Carries a small hot-air engine over its dead centres and drives its piston. Measure from the outer face and the shaft axis.

- Shaft: 3.99 mm, ending at the outer face, with a flat centred 3.5 mm in for an M3 × 5 set screw. The flat faces away from the crank pin.
- Crank pin: hardened dowel, 2 × 10 mm, 4.5 mm off the axis, standing 5 mm out of the outer face.
- Bearing: its face is 8 mm in. Only the inner ring, 5.2 mm across, may be touched; the flange round it is 10.3 mm.
- The piston draws out to 28.7 mm from the axis, and must pass the rim.
- Energy: at least 40 mJ at 1,000 rpm.
- Loads: 20 N down by hand, 3.4 N on the pin, up to 1,500 rpm.
- Indoors; 10,000 a year.

The withdrawing piston limits the radius to 28.7 mm, so I take 55 mm diameter and put the metal at the edge. The rim is 7 mm wide and 4.5 mm deep. In aluminium it stores ½ × 8.7×10⁻⁶ × 105² = 48 mJ. Brass would store three times that, but isn't needed and costs more.

The wheel is turned from 6061, then milled, drilled, tapped and tumbled. A 2.5 mm web with four 14 mm windows joins the rim to a 16 mm hub. One window lines up with the set screw, so a 3.4 mm hole through the rim lets drill, tap and key reach the hub.

The pin presses into a 1.98 mm hole opposite the screw, with 1.5 mm of metal between it and the bore.

A 5.2 mm boss reaches 7.95 mm from the outer face. It meets only the bearing's inner ring and leaves 0.05 mm of play on this side.

The model, in OpenSCAD:

```openscad
/*
Flywheel. Outer face at z = 0, crank pin toward +x, set screw from -x.
*/

$fn = 96;

POWER_THROW = 4.5; // crank radius
M3 = 3;
M3_CLEAR = 3.4;
PRESS = 0.02; // interference of pins and spigots up to 3 mm
FRAME_T = 10;
PIN_D = 2; // ISO 8734 hardened pins
PIN_SEAT = PIN_D - PRESS;
PIN_SUNK = 5;
SHAFT_D = 4;
SHAFT_L = 28;
FLANGE_T = 1;
RING_D = 5.2;
WHEEL_D = 55;
WHEEL_T = 7;
RIM_BORE = 46;
WEB_T = 2.5;
HUB_D = 16;
WEB_R = 1.5;
RIM_CHAMFER = 0.5;
WINDOWS = 4;
WINDOW_D = 14;
WINDOW_AT = 15.8;
END_PLAY = 0.05;
THRUST = (SHAFT_L - FRAME_T) / 2 - FLANGE_T - END_PLAY; // from a shaft end to a thrust face

eps = 0.01;

// Length of a 118 degree drill point.
function point(d) = d / 2 / tan(59);

// A blind hole with its drill point, from z = 0 downward.
module drilled(d, depth) {
    rotate_extrude()
        polygon([
            [0, eps],
            [0, -depth - point(d)],
            [d / 2, -depth],
            [d / 2, eps]
        ]);
}

// half section of the annular recess on each side of the web,
// with the chamfer of the rim's inner edge
module recess() {
    depth = (WHEEL_T - WEB_T) / 2;

    hull() {
        translate([HUB_D / 2, -eps])
            square([(RIM_BORE - HUB_D) / 2, eps]);
        for (x = [HUB_D / 2 + WEB_R, RIM_BORE / 2 - WEB_R])
            translate([x, depth - WEB_R])
                circle(WEB_R, $fn = 48);
    }
    polygon([
        [RIM_BORE / 2 - RIM_CHAMFER, -eps],
        [RIM_BORE / 2 + RIM_CHAMFER + eps, -eps],
        [RIM_BORE / 2, RIM_CHAMFER],
        [RIM_BORE / 2 - RIM_CHAMFER, RIM_CHAMFER]
    ]);
}

// half section of the wheel
module section() {
    difference() {
        union() {
            polygon([
                [0, 0],
                [WHEEL_D / 2 - RIM_CHAMFER, 0],
                [WHEEL_D / 2, RIM_CHAMFER],
                [WHEEL_D / 2, WHEEL_T - RIM_CHAMFER],
                [WHEEL_D / 2 - RIM_CHAMFER, WHEEL_T],
                [0, WHEEL_T]
            ]);
            // thrust ring
            square([RING_D / 2, THRUST]);
        }

        recess();
        translate([0, WHEEL_T])
            mirror([0, 1])
                recess();

        // shaft bore
        translate([-eps, -eps])
            square([SHAFT_D / 2 + eps, THRUST + 2 * eps]);
    }
}

module wheel() {
    difference() {
        rotate_extrude($fn = 144)
            section();

        // windows
        for (i = [0 : WINDOWS - 1])
            rotate([0, 0, i * 360 / WINDOWS])
                translate([WINDOW_AT, 0, -eps])
                    cylinder(d = WINDOW_D, h = THRUST + 2 * eps);

        // crank pin seat
        translate([POWER_THROW, 0, 0])
            rotate([180, 0, 0])
                drilled(PIN_SEAT, PIN_SUNK + 0.5);

        // set screw: clearance through the rim, thread through the hub
        translate([-WHEEL_D / 2, 0, WHEEL_T / 2]) {
            rotate([0, -90, 0])
                drilled(M3_CLEAR, (WHEEL_D - HUB_D) / 2);
            rotate([0, 90, 0])
                cylinder(d = M3, h = WHEEL_D / 2);
        }
    }
}

wheel();
```
